The long front wall of an outdoor winch box also carries its control plate. Positions are from the wall's middle and, for height, from the box's underside.

- Bay: 492 mm between corner posts; from the floor's top at 3 mm to the roof's underside at 328 mm.
- M4 threads behind a 2 mm gasket: ±231 at 15, 165 and 315 mm; 0 and ±187 at 18 and 311 mm.
- The control plate, 350 × 144 mm, is centred at 227 mm height. From its centre, its M3 screws lie at (0, ±67), (±121, ±67) and (±170, 0), and its M4 screws at (±147, ±58). They need threads in this wall.
- Fittings behind it fill -98 to +135 by -57 to +37, plus a 22 mm switch nut at (-138, 0). Four 7.6 mm screw heads stand at (±161, ±51).
- The wall's outer face lies 2 mm in front of its gasket.
- Rain; 30 a year.

The wall only closes the bay and holds the control plate, so 2 mm 5052 sheet fills the room in front of the gasket. It resists weather well, and at 30 a year one laser-cut blank needs no tool.

It measures 491.2 × 324.2 mm, which leaves 0.4 mm on every side of the bay. Twelve 4.5 mm holes meet the frame's threads.

A 272 × 120 mm opening passes all fittings, and a 60 mm high extension on the left passes the switch nut. Apart from screw holes, everything outside that outline stays solid, so the control plate's seal has a seat all round. Four 10 mm holes clear the screw heads at the plate's ends.

Sheet of 2 mm is too thin to tap for screws that are undone in service. The holes for the control plate are therefore sized for clinch nuts: 4.2 mm for M3, 5.4 mm for M4. Their rims stay sharp, because the nuts grip by that metal. All other cut edges are broken and the sheet is clear anodised, except where screws earth it.

The part in FreeCAD (millimetres):

```python
"""Front panel."""

import FreeCAD as App
import Part
from FreeCAD import Vector

CLEAR = {2.5: 2.9, 3: 3.4, 4: 4.5, 5: 5.5, 6: 6.6, 8: 9.0, 10: 11.0, 12: 13.5}  # ISO 273 medium
CLINCH = {3: (4.2, 6.3, 1.5), 4: (5.4, 7.9, 2)}  # shank, body, height
GASKET_T = 2
BOX_Y = 570
BOX_H = 330
FLOOR_T, SKIN = 3, 2
CORNER_W = 39
CORNER_SCREW = 54
WALL_TOP = BOX_H - SKIN - GASKET_T  # posts and rails end under the roof's gasket
CORNER_SCREW_Z = (15, 165, 315)
RAIL_SCREW_UP = 15
SIDE_RAIL_SCREWS = (-187, 0, 187)
PLATE_Z = 227
PLATE_SMALL_SCREWS = [(y, s * 67) for s in (1, -1) for y in (-121, 0, 121)] + [(-170, 0), (170, 0)]
PLATE_SCREWS = [(a * 147, b * 58) for a in (1, -1) for b in (1, -1)]
GUARD_Y = 161
GUARD_SPAN = 102


def corners(x, y):
    return [(x, y), (-x, y), (-x, -y), (x, -y)]


def circles(points, d):
    """Cutters for round holes through the skin."""
    return [Part.makeCylinder(d / 2, SKIN + 2, Vector(x, y, -1)) for x, y in points]


def window(x0, x1, y0, y1, r, z0=-1, z1=SKIN + 1):
    """A block with rounded upright edges, by default a cutter through the skin."""
    block = Part.makeBox(x1 - x0, y1 - y0, z1 - z0, Vector(x0, y0, z0))
    upright = [e for e in block.Edges if abs(e.CenterOfMass.z - (z0 + z1) / 2) < 1e-6]
    return block.makeFillet(r, upright)


RAIL_SCREW_Z = (FLOOR_T + RAIL_SCREW_UP, WALL_TOP - RAIL_SCREW_UP)


def panel_screws(width, along_rails):
    return [(s * (width / 2 - CORNER_SCREW), z) for s in (1, -1) for z in CORNER_SCREW_Z] + [(u, z) for u in along_rails for z in RAIL_SCREW_Z]


def panel_blank(width, along_rails):
    """A wall panel seen from outside, at its height in the box."""
    blank = window(-width / 2 + CORNER_W + 0.4, width / 2 - CORNER_W - 0.4, FLOOR_T + 0.4, BOX_H - SKIN - 0.4, 1, 0, SKIN)
    return blank.cut(circles(panel_screws(width, along_rails), CLEAR[4]))


GUARD_FEET = corners(GUARD_Y, GUARD_SPAN / 2)


def control_opening():
    """Behind the control plate."""
    return [window(-134, 138, -60, 60, 6), window(-154, 0, -30, 30, 6)] + circles(GUARD_FEET, 10)


piece = panel_blank(BOX_Y, SIDE_RAIL_SCREWS)
cutters = control_opening()
cutters += circles(PLATE_SMALL_SCREWS, CLINCH[3][0])
cutters += circles(PLATE_SCREWS, CLINCH[4][0])
for cutter in cutters:
    piece = piece.cut(cutter.translated(Vector(0, PLATE_Z, 0)))

result = piece.removeSplitter()
Part.show(result)
```
